We need the cross member of a glue dispenser's bridge, 200 a year. It guides a 14 kg carriage over 600 mm and may sag 0.02 mm at most.

The datum is the rail seat plane at mid-height. Columns stand 780 mm apart and reach from 28 mm ahead to 72 mm behind. Each has M6 clearance holes 41 mm above and below centre, at 5.5 and 65 mm behind, and 4 mm dowel holes 20 mm above and below, at 5.5 mm behind.

Two 15 mm rails, 740 mm long, lie 50 mm apart, with M3 screws every 80 mm. A ball screw runs 42 mm behind the seats in two blocks, 42 mm wide, whose feet stand 11 mm behind the seats. The blocks' middles lie 363 mm left and 348 mm right of the beam's middle; each has M5 screws 6.5 mm and 4 mm dowels 16.5 mm above and below centre. A 14 mm arm joins its nut to the carriage along the whole stroke. A cable chain is anchored on top, and its cables enter there. A back sheet, a motor hood and three tube clips are held by M3 screws in the rear edges, and an earth wire by an M4 screw behind the web.

One constant section can hold rails in front and screw behind, so this is a 6063-T6 extrusion. Only ends, seats, slot and holes are machined.

It is a channel, 100 mm high and 86 mm deep, open at the back so that the screw goes in from there. The 11 mm web is set by the two seats. Walls are 5 mm, with thicker rear corners for the column screws. The second moment of area is about 3.1 × 10⁶ mm⁴, so 140 N at mid-span gives 140 × 780³ / (48 × 69,000 × 3.1 × 10⁶) = 0.0065 mm for the whole section. But the slot for the nut's arm parts the web over 692 mm. There the upper and lower halves, about 1.45 × 10⁵ mm⁴ each, also bend singly between the solid ends, by 140 × 692³ / (192 × 69,000 × 2.9 × 10⁵) = 0.012 mm. Together that is about 0.019 mm, only just within the 0.02 mm; the steel rails, not counted here, stiffen it a little.

Rail seats are milled 1 mm into the web, each against a shoulder that keeps its rail straight. The block seats are milled true to them. An 18 mm slot, 692 mm long, leaves the nut's arm 2 mm at each side.

A 40 x 22 mm opening in the top passes the chain's cables.

The model, in CadQuery:

```python
"""Beam. x runs along it, y up and z forward, out of the rail seats; the origin is at mid-length and mid-height in their plane."""

import math
import cadquery as cq

UP, DOWN = (0, 0, 1), (0, 0, -1)
SIDES = (-1, 1)
PITCH = {3: 0.5, 4: 0.7, 6: 1}
CLEAR = {5: 5.5}
SINK = {5: 9.5}  # counterbores for cap screws
PRESS, SLIP = -0.02, 0.02  # reamed dowel holes, under and over the pin
DRILL_POINT = 118
BASE_W = 780
COLUMN_D = 100
COLUMN_Y = 280
COLUMN_END = 14
COLUMN_BACK = COLUMN_Y + COLUMN_D / 2
BEAM_H, BEAM_LIP, BEAM_WALL = 100, 14, 5
HOOD_X = 245
BACK_SCREWS = [-360 + 190 * k for k in range(4)]
CLIP_X = (-250, -120, -10)
RAIL_W, RAIL_L, RAIL_PITCH, GAUGE = 15, 740, 40, 25
BOLT, PIN = 6.5, 16.5
TRAVEL, REACH, OVER, BUFFER, SHIFT = 600, 23, 5, 20, -9
END = TRAVEL / 2 + OVER + REACH + BUFFER  # the inner face of each bearing block, from the screw's middle
WEB = 11
SLOT_W = 18
SHOULDER = 1
WEB_RIB = 24
FIXED_T = 18
TAIL_T = 12
BEAM_EARTH = (320, 30, -WEB)
X_SEAT_Y = 258
BEAM_BACK = X_SEAT_Y - COLUMN_BACK
BEAM_PORT = 41
BEAM_PORTS = [(s * BEAM_PORT, z) for s in SIDES for z in (-WEB / 2, BEAM_BACK + COLUMN_END / 2)]
BEAM_PINS = [(s * 20, -WEB / 2) for s in SIDES]
BACK_HOLES, CLIP_HOLES = [(x, s * BEAM_PORT) for x in BACK_SCREWS for s in SIDES], [(x, BEAM_PORT) for x in CLIP_X]
HOOD_SCREWS = [(HOOD_X - 10, s * BEAM_PORT) for s in SIDES]
CHAIN_X = -300
CHAIN_Y = 312
ANCHOR_HOLES = [(20, s * 9) for s in SIDES]
CABLE_WAY, CABLE_WAY_AT = (40, 22, 7), (CHAIN_X - 52, CHAIN_Y - 9.5)  # from the beam to the chain


def turned(profile, points, way=UP):
    """Revolves a (radius, height) profile about way, at each point."""
    solid = cq.Workplane("XZ").polyline(profile).close().revolve(360, (0, 0, 0), (0, 1, 0)).val()
    return cq.Compound.makeCompound([solid.moved(cq.Plane(origin=p, normal=way).location) for p in points])


def drill_tip(d, depth):
    return [(d / 2, -depth), (0, -depth - d / 2 / math.tan(math.radians(DRILL_POINT / 2)))]


def tap(m, depth, points, way=UP):
    """Blind threads, drilled two pitches deeper."""
    core = round(m - PITCH[m], 1)
    return turned([(0, 0), (m / 2, 0), (m / 2, -depth), (core / 2, -depth), *drill_tip(core, depth + 2 * PITCH[m])], points, way)


def ream(d, depth, points, way=UP, blind=False):
    """Dowel holes with a lead-in."""
    core = round(d - 0.2, 1)
    end = [(core / 2, -depth), *drill_tip(core, depth + 0.55)] if blind else [(0, -depth)]
    return turned([(0, 0), (d / 2 + 0.3, 0), (d / 2, -0.3), (d / 2, -depth), *end], points, way)


def beam_section():
    """The right half of the section, as (y, z, corner radius)."""
    half, inner, boss = BEAM_H / 2, BEAM_H / 2 - BEAM_WALL, BEAM_BACK + COLUMN_END
    return [
        (inner, SHOULDER, 1),
        (inner, BEAM_LIP, 1),
        (half, BEAM_LIP, 1),
        (half, BEAM_BACK, 1),
        (half - 15, BEAM_BACK, 1),
        (half - 15, boss, 1),
        (inner, boss, 3),
        (inner, -WEB, 5),
        (WEB_RIB, -WEB, 0.4),
        (WEB_RIB, -WEB - SHOULDER, 0.4),
    ]


section = beam_section()
right = [(y, z) for y, z, r in section]
left = [(-y, z) for y, z in reversed(right)]
beam = cq.Workplane("YZ").polyline(right + left).close().extrude(BASE_W / 2, both=True)
for radius in (1, 3, 5, 0.4):
    corners = [(y, z) for y, z, r in section if r == radius]
    beam = (
        beam.edges("|X")
        .filter(lambda e: (abs(round(e.Center().y, 3)), round(e.Center().z, 3)) in corners)
        .fillet(radius)
    )

# Rail seats with a datum shoulder, the slot for the nut housing and the holes of both bearing blocks
inner = GAUGE - RAIL_W / 2
seat_w = RAIL_W + 1
relief = BASE_W / 2 - (END - 20)
rail_seats = (
    cq.Workplane("XY")
    .pushPoints([(0, s * (inner + seat_w / 2)) for s in SIDES])
    .rect(BASE_W, seat_w)
    .extrude(SHOULDER)
)
end_reliefs = (
    cq.Workplane("XY")
    .pushPoints([(s * (BASE_W - relief) / 2, 0) for s in SIDES])
    .rect(relief, 2 * inner)
    .extrude(SHOULDER)
)
slot = (
    cq.Workplane("XY", origin=(SHIFT, 0, -WEB - SHOULDER))
    .rect(2 * (END - 2), SLOT_W)
    .extrude(WEB + 2 * SHOULDER)
    .edges("|Z")
    .fillet(7)
)
beam = beam.cut(rail_seats).cut(end_reliefs).cut(slot)

# the bearing blocks' seats, milled true to the rail seats
for s in SIDES:
    start, stop = SHIFT + s * (END - 4), s * BASE_W / 2
    beam = beam.cut(
        cq.Workplane("XY", origin=((start + stop) / 2, 0, -WEB - SHOULDER))
        .rect(abs(stop - start), 2 * (WEB_RIB + 1))
        .extrude(SHOULDER)
    )

# Every other hole of both rails, counted from each end
count = int((RAIL_L - 15) // RAIL_PITCH) + 1
rail_screws = [((k - (count - 1) / 2) * RAIL_PITCH, s * GAUGE, 0) for k in range(0, count, 2) for s in SIDES]
block_middles = (SHIFT + END + FIXED_T / 2, SHIFT - END - TAIL_T / 2)
beam = (
    beam.cut(tap(3, 8, rail_screws))
    .cut(ream(4 + SLIP, WEB, [(x, s * PIN, 0) for x in block_middles for s in SIDES]))
    .copyWorkplane(cq.Workplane("XY"))
    .pushPoints([(x, s * BOLT) for x in block_middles for s in SIDES])
    .cboreHole(CLEAR[5], SINK[5], 5, WEB)
)

beam = beam.cut(tap(4, 7.5, [BEAM_EARTH], DOWN))
for s in SIDES:
    beam = beam.cut(tap(6, 13, [(s * BASE_W / 2, y, z) for y, z in BEAM_PORTS], (s, 0, 0)))
    beam = beam.cut(ream(4 + PRESS, 6, [(s * BASE_W / 2, y, z) for y, z in BEAM_PINS], (s, 0, 0), blind=True))
beam = beam.cut(tap(3, 8, [(x, y, BEAM_BACK) for x, y in BACK_HOLES + CLIP_HOLES + HOOD_SCREWS], DOWN))

chain = X_SEAT_Y - CHAIN_Y
anchor_holes = (
    cq.Workplane("XZ", origin=(0, BEAM_H / 2, 0))
    .pushPoints([(CHAIN_X - x, chain + y) for x, y in ANCHOR_HOLES])
    .circle(3 / 2)
    .extrude(15)
)
cable_way = (
    cq.Workplane("XZ", origin=(CABLE_WAY_AT[0], BEAM_H / 2, X_SEAT_Y - CABLE_WAY_AT[1]))
    .rect(CABLE_WAY[0], CABLE_WAY[1])
    .extrude(BEAM_WALL)
    .edges("|Y")
    .fillet(CABLE_WAY[2])
)
beam = beam.cut(anchor_holes).cut(cable_way)

result = beam
```
